A drone's arm is held at its root by split clamps between two plates. This half stands on one plate; a facing half closes over the tube. Datum: centre of its footprint on the plate, x along the arm.

- Tube: 25 mm outside; axis 24.2 mm above the datum, rising 2.5 degrees towards +x.
- Plate: 1.5 to 1.9 mm thick, 3.4 mm holes at y = ±16.5. At half the places it also has a 3.2 mm hole at (1, 0) for a 3 mm dowel, 12 mm long and flush with the plate's outside.
- Facing half: 19 mm high, its flat face 25 mm above the datum. It is tapped M3 at y = +16.5 and has a clear hole at y = -16.5.
- Bolts through both halves are M3 x 35, one from each plate. M3 x 8 screws hold each half to its own plate.
- Load: 220 N across the tube, up or down.
- 600 a year.

I saw the half from 24 mm high 6061-T6 flat bar, 8 x 42 mm in plan, and mill the seat at 2.5 degrees. At 24 mm it stops 1 mm short of the facing half, so the bolts squeeze the tube and not the halves.

The y = +16.5 side has a 3.4 mm clear hole for the bolt that ends in the facing half. The other side is tapped twice. From the plate, 8 mm of thread takes the short screw. From 19 mm height down to 9.5 mm, a second thread takes the long bolt. The top 5 mm there is opened to 3.4 mm. The long bolt then passes 25 mm of clamp before its thread from either side, and one length serves both.

The dowel hole is 2.98 mm, a press fit. It sits 1 mm off centre, so a dowelled half that is turned round won't go onto the plate, and its slope can't be reversed. At least 11 mm of metal lies under the tube, more than the dowel needs.

The part in CadQuery (millimetres):

```python
"""High root clamp."""

from math import cos, radians, sin, tan
import cadquery as cq

M3, M3_CORE, M3_CLEAR = 3, 2.5, 3.4
DIHEDRAL = 2.5
ARM_D = 25
CLAMP_W = 42
CLAMP_T = 8
CLAMP_BOLTS = 33
LOW_BAR, HIGH_BAR = 19, 24  # the halves are sawn from flat bar, and stand 1 apart on the tube
ROOT_THREAD, LOW_TAPPED = 9.5, 1  # for the bolt that draws two root halves together, and the side it has in the low one
ROOT_SPAN = 100
DOWEL_SEAT = 2.98
ROOT_DOWEL_OFFSET = 1
HUB_GAP = 44
STANDOFF_THREAD = 8
ROOT_RISE = ROOT_SPAN / 2 * tan(radians(DIHEDRAL))
HIGH_CENTRE = HUB_GAP / 2 + ROOT_RISE


def clamp_half(height, centre, slope):
    """Half a tube clamp, standing on its plate. The seat lies at the height centre and rises along x by slope."""
    axis = (cos(radians(slope)), 0, sin(radians(slope)))
    seat = (
        cq.Workplane(cq.Plane(origin=(0, 0, centre), xDir=(0, 1, 0), normal=axis))
        .circle(ARM_D / 2)
        .extrude(CLAMP_T, both=True)
    )
    return cq.Workplane("XY").box(CLAMP_T, CLAMP_W, height, centered=(True, True, False)).cut(seat)


height = HIGH_BAR
centre = HIGH_CENTRE
side = -LOW_TAPPED

blank = clamp_half(height, centre, DIHEDRAL)
half = (
    blank
    .moveTo(0, -side * CLAMP_BOLTS / 2).circle(M3_CLEAR / 2).cutThruAll()
    .moveTo(0, side * CLAMP_BOLTS / 2).circle(M3_CORE / 2).cutThruAll()
    .moveTo(0, side * CLAMP_BOLTS / 2).circle(M3 / 2).cutBlind(STANDOFF_THREAD)
    .copyWorkplane(cq.Workplane("XY", origin=(0, 0, LOW_BAR)))
    .moveTo(0, side * CLAMP_BOLTS / 2).circle(M3 / 2).cutBlind(-ROOT_THREAD)
    .moveTo(0, side * CLAMP_BOLTS / 2).circle(M3_CLEAR / 2).cutBlind(height)
    .moveTo(ROOT_DOWEL_OFFSET, 0).circle(DOWEL_SEAT / 2).cutThruAll()
)

result = half
```
